A robot's foot is closed from below by a flat cover of 1.5 mm sheet, and this part keeps dust and splashes out of that seam (IP54). It lies in a groove 3.175 mm wide whose floor is 1 mm from the tightened cover. The groove's outer edge follows a Ø156.4 circle, notched by four Ø17.6 circles centred on Ø156 at 45°, with corners rounded to 3.6 mm. Four M3 screws on Ø124 pull the cover down. It is opened now and then for service, indoors at 0 to 40 °C; 400 are needed a year.

The cover is thin and has only four small screws, so the seal must close under little force. A solid rubber cord would bow the cover between them. I use soft closed-cell EPDM foam, 1.5 mm thick, which the 1 mm gap squeezes by a third; open-cell foam would still let water through at that squeeze.

The strip follows the groove in one closed piece, notches included, so there is no butt joint to leak. It is 2.775 mm wide, 0.2 mm clear of the groove on each side, so it drops in without being stretched. It is cut flat from sheet by laser, which needs no tool for 400 a year.

The part in OpenSCAD (millimetres):

```openscad
// Base gasket.

$fn = 360;

BOLT_CIRCLE = 156;
COVER_D = 156;
COVER_NOTCH = 9;
COVER_GROOVE = 3.175;
FOAM = 1.5;

// Places on a bolt circle.
module around(radius, count, start = 0) {
    for (k = [0 : count - 1])
        rotate(start + k * 360 / count)
            translate([radius, 0])
                children();
}

module bolt_places() {
    around(BOLT_CIRCLE / 2, 4, 45) children();
}

module cover_outline(play = 0) {
    offset(r = 3.6) offset(delta = -3.6)
        difference() {
            circle(COVER_D / 2 + play);
            bolt_places() circle(COVER_NOTCH - play);
        }
}

// The groove along the edge of the cover's recess, or the gasket in it.
module cover_seal(play = 0) {
    difference() {
        offset(delta = -play) cover_outline(0.2);
        offset(delta = play - COVER_GROOVE) cover_outline(0.2);
    }
}

linear_extrude(FOAM) cover_seal(0.2);
```
